One small retaining piece, two jobs, both with an M5 × 12 cap screw. In the club holder it keeps a bevel gear on the spindle's tail. The gear's bore is 15 mm, and the tail ends 0.3 mm inside the gear. At impact the spindle's whole pull, 830 N, may pass through this joint. In each of the four feet it keeps a loose pad on its levelling screw. There the pad's hole is 16 mm and the screw's end stands 0.2 mm through it; below is a recess 22 mm wide and 8.5 mm deep, closed by a rubber sole that the screw head must not touch. Fifty a year in all.

The foot sets the size. Inside a 22 mm recess and over a 16 mm hole, 20 mm across leaves 1 mm of air and 2 mm of overlap all round. For the thickness I have 8.5 mm, less 0.2 mm of screw end and 5 mm of head. A 3 mm washer keeps 0.3 mm off the sole.

The spindle sets the material. A standard M5 washer is narrower than the gear's bore and would drop in. With 830 N carried from the screw head out to the gear, a 3 mm disc bends with roughly 90 MPa. The screw's tightening bends it too, since the tail stops 0.3 mm short of it. The usual 6 N m would clamp with about 6 kN and bend it with some 650 MPa, far past the 300 MPa or so at which C45 takes a set. So on the spindle the screw gets 1.5 N m and thread locker. That clamps with 1.5 kN, and even with the whole pull on top the disc stays near 250 MPa. On the gear's face the pressure is then about 20 MPa.

It is turned from bar with a 5.5 mm bore and its outer edges chamfered 0.3 mm.

CAD program (CadQuery, mm):

```python
"""Tail washer."""

import cadquery as cq

result = (
    cq.Workplane("XY")
    .circle(20 / 2)
    .extrude(3)
    .faces("<Z or >Z")
    .edges()
    .chamfer(0.3)
    .cut(cq.Workplane("XY").circle(5.5 / 2).extrude(3))
)
```
